A 7.3 g lithium pouch cell lies under a circuit board in a toy that gets dropped from 1.2 m. Something has to fill the gap, hold the cell to the board during assembly and stop it rattling afterwards. Zero is the centre of the board, on the cell's upper face.

- The gap is 3.0 mm. Pouch thickness varies a little, and the cell must not be pressed hard.
- Four lamp legs stick 0.7 mm down from the board, within 2.4 mm of the centre.
- The cell's leads run along both sides, with their inner edges at x = ±5.2. They turn inward to solder joints at (±2, −8.6).
- The cell's flat top reaches at least 9 mm from the centre in y and 7.5 mm in x.
- The fitter has no time for glue to dry.
- 200,000 toys a year, one each.

A pouch cell wants a soft, even push, and its thickness varies. A block of foam gives both. It is 4 mm thick when free and 3 mm when fitted, so it is squeezed by a quarter and keeps pressing on a slightly thin cell. The lamp's legs sink into it before they can come near the pouch.

Both faces are self-adhesive. The fitter sticks the pad to the board, folds the cell onto it and handles the two as one.

The outline is 9 x 14 mm. The width leaves 0.7 mm to the lead on each side, and the length stops 1.6 mm short of the centres of the solder joints. The corners are rounded to 1 mm, which gives the leads more room where they turn in at one end. The shape is flat with no holes, so a steel-rule die cuts one from strip at each stroke.

CAD program (build123d, mm):

```python
"""Cell pad. Drawn at its free thickness; the board squeezes it by a quarter."""

from build123d import *

PAD, PAD_R = (9, 14, 4), 1

with BuildPart() as pad:
    with BuildSketch():
        RectangleRounded(*PAD[:2], PAD_R)
    extrude(amount=PAD[2])

result = pad.part
```
